Four of these tie the top and bottom plates of an underwater vehicle together at the corners, and people lift the vehicle by them. The plates are 10 mm thick with 128 mm between them. At each corner both have a curved seat of 74 mm radius, 60° long, sunk 6 mm into a corner of 80 mm radius. In the seat's edge, at mid-thickness and 22.5° either side of its middle, are pilot holes for 3.5 mm countersunk thread-forming screws.

A propeller turns just inside. At mid-height its tip comes to 63 mm from the bend's centre, 16° from the seat's middle on the side of the end bay. Leave the water open there.

A hand may pull 100 N at mid-height, in any direction. The part lives in seawater and sun. We need 160 a year.

UV-stabilised polypropylene sheet of 6 mm fills the seats flush and can't corrode. Plain PP would turn brittle in the sun. A flat blank is cut by laser and bent hot over a form to 80 mm outside radius, which needs no mould for 160 pieces.

The ends keep the full 60° over the thickness of each plate, 10 mm, so the four countersunk holes have material round them. Between the plates both edges are scooped out in half ellipses. The scoop is 25 mm deep toward the bay and 14 mm on the other side. The deeper one moves the edge to about 12° from the middle, so the propeller's tip at 16° faces open water.

That leaves a waist of about 42 mm, which also suits a hand. But the propeller's tip passes about 12 mm from the waist's inside edge, less than a finger's thickness, so fingers round it can reach the blades. The thrusters' power must be cut before anyone takes hold, and each part says so on its outside: CUT POWER BEFORE HOLDING. Glue holds poorly on PP, so a stuck label would peel. Instead the laser engraves the letters 0.3 mm deep in the flat blank, and black paint over a PP primer fills them after bending. They run along the part's height, so they can be read whichever end is up. They only warn: with the power on, the blades are still within reach. With 100 N at the middle of the 138 mm between screws, bending is 3,450 N mm. The waist is curved, so its inner edges lie 4.9 mm from the neutral axis; with a second moment of about 920 mm⁴, less the letters, they bear 3,450 x 4.9/920, or 18 MPa. PP yields at about 30 MPa.

CAD program (build123d, mm):

```python
"""Pillar. Sheet bent round the frame's corner, about z; x points outward through its middle."""

from build123d import *

SIDES = (-1, 1)  # the edge toward the bay, the other edge; or lower end, upper end
CORNERS = [(end, side) for end in SIDES for side in SIDES]
PLATE_T = 10
GAP = 128
PLATE_PLAN = [(233, 42, 50), (263.5, 75, 10), (239, 194, 80), (80, 203.5, 30), (48, 193, 60)]
PILLAR_R, PILLAR_T = PLATE_PLAN[2][2], 6
PILLAR_HALF = 30
PILLAR_SCREW = 22.5
PILLAR_SCOOPS = (25, 14)  # depth of the waist on the edge toward the bay, and on the flank's
PILLAR_HOLE = 3.9
PILLAR_SINK = 7
WARNING, WARNING_SIZE, WARNING_DEPTH = "CUT POWER BEFORE HOLDING", 7.5, 0.3  # fingers round the waist can reach the propeller


def facing(point, z_dir, x_dir=None):
    """A place at that point whose z points that way."""
    return Location(Plane(origin=tuple(point), x_dir=x_dir, z_dir=tuple(z_dir)))


with BuildPart() as pillar:
    with BuildSketch(Plane.XZ.rotated((0, 0, -PILLAR_HALF))):
        with Locations((PILLAR_R - PILLAR_T / 2, 0)):
            Rectangle(PILLAR_T, GAP + 2 * PLATE_T)
    revolve(axis=Axis.Z, revolution_arc=2 * PILLAR_HALF)
    for way, scoop in zip(SIDES, PILLAR_SCOOPS):
        for reach in (0.8, 1.2):
            with BuildSketch(Plane.YZ.rotated((0, 0, way * PILLAR_HALF)).offset(reach * (PILLAR_R - PILLAR_T / 2))):
                Ellipse(reach * scoop, GAP / 2)
        loft(ruled=True, mode=Mode.SUBTRACT)
    with Locations(*[Rot(0, 0, way * PILLAR_SCREW) * facing((PILLAR_R, 0, up * (GAP + PLATE_T) / 2), (1, 0, 0)) for way, up in CORNERS]):
        CounterSinkHole(PILLAR_HOLE / 2, PILLAR_SINK / 2, 2 * PILLAR_T, 90)
    with BuildSketch(Plane((PILLAR_R - WARNING_DEPTH, 0, 0), x_dir=(0, 0, 1), z_dir=(1, 0, 0))):  # the letters' floor; they read along z
        Text(WARNING, WARNING_SIZE)
    extrude(amount=PILLAR_T, mode=Mode.SUBTRACT)

result = pillar.part
```
